A dark glossy stripe runs round the rear half of a white robot cover. It is trim only, taped in place, and must not lift at its ends or crack when wiped with kitchen cleaner.

The recess follows the rear half of a 540 x 490 mm plan with R86 corners, flanks that leave the seam 1.5 degrees inward and bow at R3000, and a back that bows at R1600. Its floor lies 9.4 mm inside that plan. The cover's surface around it lies about 8.1 mm inside at the lower edge and 8.7 at the upper. In height the recess runs from 161.7 to 180.3 mm above the floor. On each flank it dips to 146.7 between 184 and 25 mm behind the seam, with slanted ends that reach the straight edge 216 and 8 mm behind it. In the dips the floor lies 9.6 mm inside the plan, and at their foot the cover's surface lies 7.7 mm inside it. At the seam, two other strips carry the stripe on. The strip goes on from behind, over the cover's edges. 2,000 a year are wanted.

The recess is about 1 mm deep on average, so I take 1 mm sheet. Its face then lies within about 0.3 mm of the cover along the stripe, and up to 0.7 mm behind it at the foot of the dips. The strip is drawn with its back on the recess's floor, so the tape along the stripe must be thin, 0.05 mm; in the dips, whose floor lies 0.2 mm deeper, it is 0.25 mm. Smoked acrylic gives the depth of colour that paint would not, and its edges come clean off the laser.

The outline keeps 0.3 mm from the recess above and below, and each end stops 0.15 mm short of the seam. One piece runs right round, about 0.9 m developed, so no joint shows at the back.

Bent cold round the corners, the strip would hold a stress of 3000 x 1 / (2 x 77) = 19 MPa for good. Acrylic crazes under such a stress when cleaner reaches it, and the ends would pull at the tape. It is therefore bent hot to the cover's curve. The laser too leaves stress, along the edges, so the bent strip is annealed on its former at 80 °C for an hour or two and cooled slowly. It then rests nearly free of stress. To put it on, the two legs are sprung apart by less than 2 mm a side.

The part in CadQuery (millimetres):

```python
"""Rear band."""

from math import cos, radians, sin, sqrt
import cadquery as cq

GAP = 0.3
SIDE_R, SIDE_LEAD = 3000, 1.5
CHASSIS = (270, 245, 86, 1600)
BAND_INSET, BAND_T = 8.4, 1
BAND_TOP, BAND_LOW, BAND_DEEP = 180, 162, 147
BAND_KNEES = (-216, -184, -25, -8)
BAND_END = 146
BAND_SLANT = 10


def on_circle(centre, radius, toward):
    """The point of a circle that lies toward another point."""
    return centre + (toward - centre).normalized() * radius


def plan(size, inset=0, start=0):
    """Rear half of a plan, from x = -start to the rear end."""
    length, width, corner, crown = size
    lead = radians(SIDE_LEAD)
    side_centre = cq.Vector(SIDE_R * sin(lead), width - SIDE_R * cos(lead), 0)
    crown_centre = cq.Vector(crown - length, 0, 0)

    # The corner's centre is corner inside both the side and the crown
    span = side_centre - crown_centre
    along = span.normalized()
    across = cq.Vector(along.y, -along.x, 0)
    reach = ((crown - corner) ** 2 - (SIDE_R - corner) ** 2 + span.Length ** 2) / (2 * span.Length)
    rise = sqrt((crown - corner) ** 2 - reach ** 2)
    corner_centre = crown_centre + along * reach + across * rise

    side_r = SIDE_R - inset
    front = cq.Vector(-start, side_centre.y + sqrt(side_r ** 2 - (start + side_centre.x) ** 2), 0)
    side_end = on_circle(side_centre, side_r, corner_centre)
    crown_end = on_circle(crown_centre, crown - inset, corner_centre)
    side_mid = on_circle(side_centre, side_r, (front + side_end) * 0.5)
    corner_mid = on_circle(corner_centre, corner - inset, (side_end + crown_end) * 0.5)

    def other(point):
        return (point.x, -point.y)

    return (
        cq.Workplane("XY", origin=(0, 0, BAND_DEEP - 5))
        .moveTo(front.x, front.y)
        .threePointArc(side_mid, side_end)
        .threePointArc(corner_mid, crown_end)
        .threePointArc((inset - length, 0), other(crown_end))
        .threePointArc(other(corner_mid), other(side_end))
        .threePointArc(other(side_mid), other(front))
        .close()
    )


def behind_band(inset, start=-2):
    return plan(CHASSIS, inset, start).extrude(BAND_TOP - BAND_DEEP + 10)


a, b, c, d = BAND_KNEES
far = -CHASSIS[0] - 10
strip = (
    cq.Workplane("XZ")
    .polyline([
        (far, BAND_LOW), (a, BAND_LOW), (b, BAND_DEEP), (c, BAND_DEEP), (d, BAND_LOW),
        (BAND_END, BAND_LOW), (BAND_END - BAND_SLANT, BAND_TOP), (far, BAND_TOP),
    ])
    .close()
    .extrude(CHASSIS[1], both=True)
    .intersect(behind_band(BAND_INSET, GAP / 2))
    .cut(behind_band(BAND_INSET + BAND_T))
)

result = strip
```
